A servo tilts a small camera through 75° by way of this part, which joins two equal cranks of 4.5 mm radius that turn in step. Their shafts, and so their crank pins, are 15.27 mm apart. Both pins are 1.6 mm thick and stand 1.7 mm out from the cranks' faces; the camera's is of acetal, the servo's of its horn's plastic. The servo's enters last, sideways and unseen, while the part leans on a rib that keeps the hole within about 0.3 mm of its place. A wall 3.2 mm from the cranks' faces is all that can keep the part from coming off. The servo stalls at 15 mN·m, and the least angle between crank and connecting line is 48°. A spring holds the play to one side. It runs dry and needs no care; 60,000 a year.

At stall the force is 15 / (4.5 x sin 48°) = 4.5 N, so strength hardly matters. Low friction and staying on the pins do. Moulded acetal runs dry on small pins and needs no bushes. On the camera's pin, which is acetal too, it wears faster than on steel or nylon, but that pin turns slowly, through 75° at most, and under a light load.

The bar between the holes is 2 mm wide and 1.1 mm thick, which at 4.5 N sees only 2 MPa of plain tension. Round each hole stands a hub 3.5 mm across and 2.7 mm long, much longer than the bar is thick. The hubs stop against the wall after 0.5 mm of float, while 1.2 mm of each pin is still in its hole, so no clips are needed.

The holes are 1.7 mm, for 0.1 mm of play on the pins. Each has a 45° lead-in, 0.3 mm deep, on the cranks' side, which guides the pin that enters unseen. Both ends are alike, so the link can't be fitted end for end wrongly. It can be turned over, though, which puts the lead-ins on the wrong side: the bar must lie next to the cranks.

CAD program (CadQuery, mm):

```python
"""Tilt link, lying along y. The cranks' faces are at x = 13.7, and the wall that keeps it on its pins is at x = 16.9."""

from math import hypot
import cadquery as cq

TILT_Y = -63.5
TILT_Z = 18.8
SERVO_AT = (-58.7, 33.3)
PIN_D = 1.6
LINK_HUB = 3.5
TILT_PLAY = 0.1
LINK_X = (13.85, 14.95, 16.55)

LINK_LENGTH = hypot(SERVO_AT[0] - TILT_Y, SERVO_AT[1] - TILT_Z)

ends = [(0, 0), (LINK_LENGTH, 0)]
hubs = (
    cq.Workplane("YZ", origin=(LINK_X[0], 0, 0))
    .pushPoints(ends)
    .circle(LINK_HUB / 2)
    .extrude(LINK_X[2] - LINK_X[0])
)
part = (
    cq.Workplane("YZ", origin=(LINK_X[0], 0, 0))
    .center(LINK_LENGTH / 2, 0)
    .slot2D(LINK_LENGTH + 2, 2)
    .extrude(LINK_X[1] - LINK_X[0])
    .union(hubs)
    .faces(">X")
    .workplane(origin=(LINK_X[2], 0, 0))
    .pushPoints(ends)
    .hole(PIN_D + TILT_PLAY)
)
part = (
    part.faces("<X")
    .edges("%CIRCLE")
    .edges(cq.selectors.RadiusNthSelector(0))
    .chamfer(0.6 / 2)
)

result = part
```
